- This part gives the heat of a 120 W processor to a fan's air stream, which runs along y. It needs about 0.4 m² of surface.
- Datum: the processor's centre; z up from its lid.
- Eight upright copper pipe legs, 6 mm round: x = ±42 at y = -11.25 and 3.75; x = ±36 at y = -3.75 and 11.25. They reach z = 147 at full diameter.
- Screws with 8.5 mm heads at y = ±27 must be reachable from above.
- Fan claws hook in from both sides, bearing at y = -10. They reach in to x = ±56.3 and back to y = -5.5, at any height.
- Rubber blocks press on the front face near x = ±54, 9 N each.
- A lamp above snaps on with four hooks, 3 wide, in 7 mm holes centred at (±50, -14) and (±44, 14). They catch under the holes' outer edges, at y = ±17.1. Its connector, 4.3 x 3.2, must pass down at (26, -7).
- Room: z = 35 to 146, 130 wide.
- 100,000 a year.

Surface at low mass means thin sheet: 42 plates of soft aluminium 1050, 0.4 thick at 2.5 pitch, 115 x 45. With their collars they offer about 0.40 m² and weigh some 230 g.

All plates share one outline, so one progressive die makes them. Each has drawn collars of 5.9 bore. Pressed on the 6 mm legs, they stretch and grip without solder. A ninth collar lets the connector through, which measures 5.4 across its corners.

Four folded tabs, set in notches at the long edges, lock each plate to the next and hold the pitch. Each is only 4 wide, so the air gets past.

A depth of 45 keeps the edge at y = 22.5, just inside the screw heads at 22.75. Side grooves 5 wide and 2.5 deep run the full height, so the claws catch anywhere. The 7 mm hook holes lie 8 mm outside the outer legs, where the pipes stiffen the soft top plate.

CAD program (CadQuery, mm):

```python
"""Fin stack. x and y run from the processor's centre; z = 0 is the lowest fin's underside, 41.05 above the processor's lid."""

import cadquery as cq

SIDES = (1, -1)
STACK_W, STACK_D = 115, 45
FIN_T, FIN_PITCH, FINS = 0.4, 2.5, 42
STACK_H = (FINS - 1) * FIN_PITCH + FIN_T
GROOVE_FROM, GROOVE_TO, GROOVE_DEPTH = 5, 10, 2.5  # side grooves for the fan's claws
LOCK_FROM, LOCK_TO, LOCK_DEPTH, LOCK_RAMP = 44, 48, 2.5, 4  # notches in which the fins lock on each other
COLLAR_D = 5.9
LEAD_AT = (26, -7)  # the lamp's lead runs down a spare row of collars
HOOK_HOLE, HOOK_OUT, HOOK_Y = 7, 8, 14  # the lamp's hooks go in just outside the outer pipes, where the top fin is stiff
PIPE_PITCH = 7.5
WIDE_LEG, NARROW_LEG = 42, 36
PIPES = [(leg, (k - 1.5) * PIPE_PITCH) for k, leg in enumerate([WIDE_LEG, NARROW_LEG] * 2)]


def round_four(points):
    """The corners of one quarter, mirrored into a whole outline."""
    half = points + [(-x, y) for x, y in reversed(points)]
    return half + [(-x, -y) for x, y in half]


LOCK_Y = STACK_D / 2 - LOCK_DEPTH
FIN_OUTLINE = round_four([
    (STACK_W / 2, GROOVE_FROM), (STACK_W / 2 - GROOVE_DEPTH, GROOVE_FROM), (STACK_W / 2 - GROOVE_DEPTH, GROOVE_TO),
    (STACK_W / 2, GROOVE_TO), (STACK_W / 2, STACK_D / 2 - 1), (STACK_W / 2 - 1, STACK_D / 2), (LOCK_TO + LOCK_RAMP, STACK_D / 2),
    (LOCK_TO, LOCK_Y), (LOCK_FROM, LOCK_Y), (LOCK_FROM - LOCK_RAMP, STACK_D / 2)])
COLLARS = [LEAD_AT, *[(side * leg, y) for leg, y in PIPES for side in SIDES]]
HOOKS = [(side * (leg + HOOK_OUT), y) for leg, y in ((WIDE_LEG, -HOOK_Y), (NARROW_LEG, HOOK_Y)) for side in SIDES]

fin = (
    cq.Workplane("XY")
    .polyline(FIN_OUTLINE).close()
    .pushPoints(HOOKS).circle(HOOK_HOLE / 2)
    .extrude(FIN_T)
)
fins = (
    cq.Workplane("XY")
    .pushPoints([(0, 0, k * FIN_PITCH) for k in range(FINS)])
    .eachpoint(lambda loc: fin.val().moved(loc))
)
stack = (
    cq.Workplane("XY")  # collars and folded locks reach from fin to fin
    .pushPoints(COLLARS).circle(COLLAR_D / 2 + FIN_T)
    .rarray(LOCK_FROM + LOCK_TO, 2 * LOCK_Y - FIN_T, 2, 2).rect(LOCK_TO - LOCK_FROM, FIN_T)
    .extrude(STACK_H)
    .union(fins)
    .pushPoints(COLLARS).circle(COLLAR_D / 2)
    .cutBlind(STACK_H)
)

result = stack
```
